- One bow carries the two front or the two rear feet of a 23 kg drone that lands vertically on grass or gravel.
- It is held against the pod's flat belly, 172 above the ground, by four M4 screws at x ±40, y ±8 from the bow's centre. Inside the belly a 100 × 32 bar backs them.
- Worst load: 13 kg on one bow, touching down at 0.8 m/s on both feet, without lasting bend.
- A foot may rise 50 at most, or a propeller comes too near the ground.
- Feet at least 430 apart, so that the aircraft does not tip.
- Rental use: bows are replaced on site. 300 a year.

The leg has to be a spring, and one bent strip does that without joints. It is 34 × 5 mm and gives at least 5.1 N/mm at each foot, the value with the bow free to bend between its screws. With 6.5 kg per foot at 0.8 m/s, the foot then rises 43 mm under 220 N. A 4 mm strip could rise 71 mm.

The highest stress is at the screw holes, where 25 mm of width remains. There 220 N × 194 mm, from the foot to the bar's end, gives about 410 MPa. Ordinary 6061 yields near 275 MPa, so the strip is 7075-T6, at about 500.

That alloy cracks in tight bends. The inside radii are therefore 40 mm at the knees and 35 mm at the heels, at least seven thicknesses. The legs slope at 51° and touch the ground 488 mm apart. The toes turn up 20° so that they slide over grass. Cut edges are chamfered 0.4 mm for hands and paint.

The part in CadQuery (millimetres):

```python
"""Leg bow."""

import math
import cadquery as cq

HEAD_GAP = 0.05  # paint between the belly and the bow
M4_CLEAR = 4.5
BELLY_Z = 172
LEG_W = 34
LEG_T = 5
LEG_TOP_HALF, LEG_SLOPE, LEG_FOOT_RISE, LEG_FOOT_L = 92, 51, 20, 6
LEG_KNEE_R, LEG_HEEL_R = 40, 35  # hard 7075 wants seven thicknesses
LEG_SCREWS, LEG_CHAMFER = (40, 8), 0.4


def corners(x, y):
    return [(x, y), (-x, y), (-x, -y), (x, -y)]


LEG_TOP = BELLY_Z - HEAD_GAP


def leg_lengths():
    """Half the flat top and the straight of one leg, such that its heel stands on the floor."""
    slope = math.radians(LEG_SLOPE)
    drop = LEG_TOP - (LEG_KNEE_R + LEG_HEEL_R + LEG_T) * (1 - math.cos(slope)) - LEG_T
    return LEG_TOP_HALF - (LEG_KNEE_R + LEG_T) * math.tan(slope / 2), drop / math.sin(slope)


def polar(start, distance, angle):
    """The point at a distance and an angle from another."""
    a = math.radians(angle)
    return start[0] + distance * math.cos(a), start[1] + distance * math.sin(a)


top, straight = leg_lengths()
across = 90 - LEG_SLOPE  # square to the leg

# centres of the two bends
knee = (top, -LEG_T - LEG_KNEE_R)
heel = polar(polar(knee, LEG_KNEE_R + LEG_T + LEG_HEEL_R, across), straight, -LEG_SLOPE)


def foot(radius, along):
    """A point of the foot, by its radius from the heel's centre and its way past the bend."""
    return polar(polar(heel, radius, LEG_FOOT_RISE - 90), along, LEG_FOOT_RISE)


half = (
    cq.Workplane("XZ", origin=(0, LEG_W / 2, 0))
    .moveTo(0, 0)
    .lineTo(top, 0)
    .tangentArcPoint(polar(knee, LEG_KNEE_R + LEG_T, across), relative=False)
    .lineTo(*polar(heel, -LEG_HEEL_R, across))
    .tangentArcPoint(foot(LEG_HEEL_R, 0), relative=False)
    .lineTo(*foot(LEG_HEEL_R, LEG_FOOT_L - LEG_CHAMFER))
    .lineTo(*foot(LEG_HEEL_R + LEG_CHAMFER, LEG_FOOT_L))
    .lineTo(*foot(LEG_HEEL_R + LEG_T - LEG_CHAMFER, LEG_FOOT_L))
    .lineTo(*foot(LEG_HEEL_R + LEG_T, LEG_FOOT_L - LEG_CHAMFER))
    .lineTo(*foot(LEG_HEEL_R + LEG_T, 0))
    .tangentArcPoint(polar(heel, -LEG_HEEL_R - LEG_T, across), relative=False)
    .lineTo(*polar(knee, LEG_KNEE_R, across))
    .tangentArcPoint((top, -LEG_T), relative=False)
    .lineTo(0, -LEG_T)
    .close()
    .extrude(LEG_W)
)
bow = half.mirror("YZ", union=True).faces("|Y").edges().chamfer(LEG_CHAMFER)

result = (
    bow.copyWorkplane(cq.Workplane("XY"))
    .pushPoints(corners(*LEG_SCREWS))
    .hole(M4_CLEAR)
)
```
